This is the rim and hub of a floor robot's drive wheel; 100,000 a year, two per robot. Origin at the wheel's middle, +z outboard.

A soft tyre, 65 mm outside and 16 wide, is stretched over a 57 mm rim. Its bore will be moulded to whatever rim surface you choose. It must neither creep round nor walk off sideways. Its tread has two rows of 24 grooves, 1.6 mm deep: outboard row from 3.75°, inboard row from 11.25°, pitch 15°. Don't thin the rubber under a groove.

The steel axle comes from outboard. Its 4.54 mm seat, knurled to 4.8, runs from z -5.5 to a shoulder at z 7. The arm's 12 mm bearing boss ends at z 7.3, and the arm's flat face is at z 9.5. Load is 15 N on the tread and 0.4 N m at a stall, with knocks from door sills, dust and damp floors.

A stall puts 0.4 N m through both the tyre and the axle, so grip at rim and hub matters more than the 15 N load. ABS is stiff enough and takes a press fit. Moulded with its parting line at mid-width, the wheel has a 2 mm web, a rim about 2 mm thick and six 1.4 mm ribs on each side.

The hub is 10 mm across and ends at z 7, level with the axle's shoulder and 0.3 mm short of the arm's boss. Its bore is cored in the mould at 4.5 mm, without draft, so the 4.8 mm knurl bites evenly.

The tyre is keyed by two rows of twelve lugs, 2.4 mm wide and 1.2 high, one row on each half of the rim. They stop it turning and block it from walking off either way. Each lug lies under a tread block, midway between two grooves, where the rubber is thickest.

CAD program (CadQuery, mm):

```python
"""Wheel. About its own middle; +z is outboard."""

from math import atan2, hypot, radians, sin

import cadquery as cq

DRAFT = 0.6
CORNER_R, ROOT_R = 1, 0.6  # inside corners between walls, and at the roots of ribs
WHEEL_W = 16
RIM_D = 57
TRACK = 225
TREADS = 24
RIM_LUGS = 12
RIM_LUG_W = 2.4
RIM_LUG_H = 1.2
ARM_X = 122
WHEEL_BORE = 4.5
AXLE_STEP = -2.5

HUB_END = ARM_X + AXLE_STEP - TRACK / 2


def bars(x0, x1, width, count, start, height):
    """Radial bars from x0 to x1, spaced evenly about the axle, narrowing by their draft away from the middle plane."""
    return (
        cq.Workplane("XY")
        .polarArray((x0 + x1) / 2, start, 360, count)
        .rect(x1 - x0, width)
        .extrude(height, taper=DRAFT)
    )


def rib_root(edge):
    """Whether an edge is an inside corner of a rib: any of its edges but the long ones along its top."""
    c = edge.Center()
    radius = hypot(c.x, c.y)
    off_middle = radius * sin(atan2(c.y, c.x) % radians(60) - radians(30))
    along_top = edge.geomType() == "LINE" and abs(c.z) > 4.9
    return radius > 4 and abs(off_middle) < 0.8 and not along_top


def rim_lugs(side):
    """A row on each half of the rim, under the tread's blocks. They key the tyre against turning, and against walking off either way."""
    start = 360 * (-side * 0.25 / TREADS + (side < 0) / TREADS)
    return bars(RIM_D / 2 - 1.5, RIM_D / 2 + RIM_LUG_H, RIM_LUG_W, RIM_LUGS, start, side * half)


half, r = WHEEL_W / 2 - 0.5, RIM_D / 2
wheel = (
    cq.Workplane("XZ")
    .polyline([(0, -half), (5, -half), (5.1, -1), (r - 2.1, -1), (r - 2, -half), (r - 0.15, -half), (r, 0), (r - 0.15, half), (r - 2, half), (r - 2.1, 1), (5.1, 1), (5, HUB_END), (0, HUB_END)])
    .close()
    .revolve(360, (0, 0, 0), (0, 1, 0))
)
wheel = wheel.edges().filter(lambda e: abs(abs(e.Center().z) - 1) < 0.01).fillet(CORNER_R)
for s in (1, -1):
    wheel = wheel.union(bars(4, r - 1, 1.4, 6, 30, s * 5))
wheel = wheel.edges().filter(rib_root).fillet(ROOT_R)
for s in (1, -1):
    wheel = wheel.union(rim_lugs(s))
wheel = (
    wheel.copyWorkplane(cq.Workplane("XY", origin=(0, 0, HUB_END)))
    .pushPoints([(0, 0)])
    .cskHole(WHEEL_BORE, WHEEL_BORE + 2 * 0.4, 90)
)

result = wheel
```
